This gear turns the upright steel spindle that spins a toy robot's chest. Measure everything from the spindle's lower end, which stands on the housing's floor.

The spindle is 3 mm thick and has a 4.8 mm collar from 3.2 to 4.0 mm. Your gear goes on from below and must turn with it. A nylon pinion drives you: 10 teeth, module 0.5, 20°, profile shift +0.3, axis 14.5 mm away, teeth from −0.2 to 4.0 mm. The housing gives a 6.6 mm hole up to 1.05 mm, then open room up to 4.2 mm. Opposite the pinion, a sliding strap leaves you a radius of 12.8 mm. The plate that carries it reaches in under your teeth, to a radius of 10.6 mm, and rises to 1.5 mm at most.

A clutch limits the torque to about 14 mN·m, in both directions, at about 900 rpm. Grease, room temperature. One per robot, 100,000 a year.

The centre distance fixes the tooth count: 2 × 14.5 / 0.5 = 58, less the pinion's ten, gives 48. A profile shift of −0.3 matches the pinion's and brings the tips to a radius of 12.35 mm, 0.45 mm inside the strap.

At a 12 mm pitch radius, 14 mN·m is only 1.2 N on the teeth. A 2.2 mm wide moulded gear is ample, and acetal runs quietly on the nylon pinion. I core the web to 1.3 mm, so it cools evenly with the rim and stays flat.

The difficulty is height, since the collar lies at the level of the teeth. The hub therefore ends 0.6 mm below the gear's upper face, within the 20 mm hollow of the cored web, which takes the collar. Downward, a 6 mm hub dips into the housing's hole. That gives a bore 2.8 mm long, made 0.09 mm under the spindle for a press fit. The collar sets the height, so nobody has to measure. The teeth then start at 1.6 mm, only 0.1 mm above the strap's plate at its highest, so check the first gears for rubbing there.

CAD program (build123d, mm):

```python
"""Spindle gear. It is pressed up to the spindle's collar, which lies under the housing's top and takes a pull on the chest.

z = 0 is the lower face of the teeth, 1.6 mm above the spindle's lower end. The constants that end in _Z are heights in the robot, where that end lies at 60.1.
"""

import math
from build123d import *

MODULE, PRESSURE_ANGLE, BACKLASH, PINION_SHIFT = 0.5, 20.0, 0.14, 0.3
SPINDLE_TEETH = 48
SPINDLE_D = 3.0
PRESS = 0.09
GEAR_W = 2.2
SPINDLE_GEAR_Z = 61.7
SPINDLE_HUB_D = 6.0
SPINDLE_HUB_Z = 60.5
SPINDLE_COLLAR_Z = 63.3


def rod(d, start, end):
    return Solid.make_cylinder(d / 2, math.dist(start, end), Plane(start, z_dir=Vector(end) - Vector(start)))


def turned(profile):
    """A solid of revolution about z from (r, z) points."""
    return Solid.revolve(Face(Wire.make_polygon([(r, 0, z) for r, z in profile])), 360, Axis.Z)


def involute(angle):
    return math.tan(angle) - angle


def half_tooth(teeth, shift, r):
    """Half the angle that a tooth spans at radius r."""
    alpha, pitch_r = math.radians(PRESSURE_ANGLE), MODULE * teeth / 2
    thick = MODULE * (math.pi / 2 + 2 * shift * math.tan(alpha)) - BACKLASH / 2
    return thick / (2 * pitch_r) + involute(alpha) - involute(math.acos(min(1, pitch_r * math.cos(alpha) / r)))


def root_r(teeth, shift=0.0):
    return MODULE * (teeth / 2 - 1.25 + shift)


def gear_face(teeth, shift=0.0, gap_on_x=False):
    """An involute spur gear's outline, with a tooth or a gap on the x axis."""
    root, tip = root_r(teeth, shift), MODULE * (teeth / 2 + (0.85 if shift > 0 else 1) + shift)
    start = max(root, MODULE * teeth / 2 * math.cos(math.radians(PRESSURE_ANGLE)))
    edges = []
    for k in range(teeth):
        def point(r, side, ahead=0):
            angle = 2 * math.pi * (k + ahead + gap_on_x / 2) / teeth + side * half_tooth(teeth, shift, r)
            return r * math.cos(angle), r * math.sin(angle)
        for side in (-1, 1):
            edges.append(Edge.make_three_point_arc(*(point(r, side) for r in (start, (start + tip) / 2, tip))))
            if start > root:
                edges.append(Edge.make_line(point(root, side), point(start, side)))
        edges += [Edge.make_line(point(tip, -1), point(tip, 1)), Edge.make_line(point(root, 1), point(root, -1, 1))]
    face = Face(Wire(edges))
    return face if face.normal_at().Z > 0 else -face


def web(outer, inner, depth, z=0.0):
    """The ring that is cored out of a gear, from the face at z."""
    lean = abs(depth) * math.tan(math.radians(2))
    return turned([(inner, z), (outer, z), (outer - lean, z + depth), (inner + lean, z + depth)])


def bore(d, z0, z1):
    """A hole for a shaft, with a lead-in at each end."""
    return turned([(0, z0), (d / 2 + 0.2, z0), (d / 2, z0 + 0.3), (d / 2, z1 - 0.3), (d / 2 + 0.2, z1), (0, z1)])


low, high = SPINDLE_HUB_Z - SPINDLE_GEAR_Z, SPINDLE_COLLAR_Z - SPINDLE_GEAR_Z
with BuildPart() as part:
    extrude(gear_face(SPINDLE_TEETH, -PINION_SHIFT, gap_on_x=True), amount=GEAR_W)
    with BuildSketch():
        Circle(SPINDLE_HUB_D / 2)
    extrude(amount=low, taper=0.6)
    add([web(root_r(SPINDLE_TEETH, -PINION_SHIFT) - 1.1, SPINDLE_HUB_D / 2, 1.3 - GEAR_W, GEAR_W), rod(SPINDLE_HUB_D + 1, (0, 0, high), (0, 0, GEAR_W))], mode=Mode.SUBTRACT)
    add(bore(SPINDLE_D - PRESS, low, high), mode=Mode.SUBTRACT)

result = part.part
```
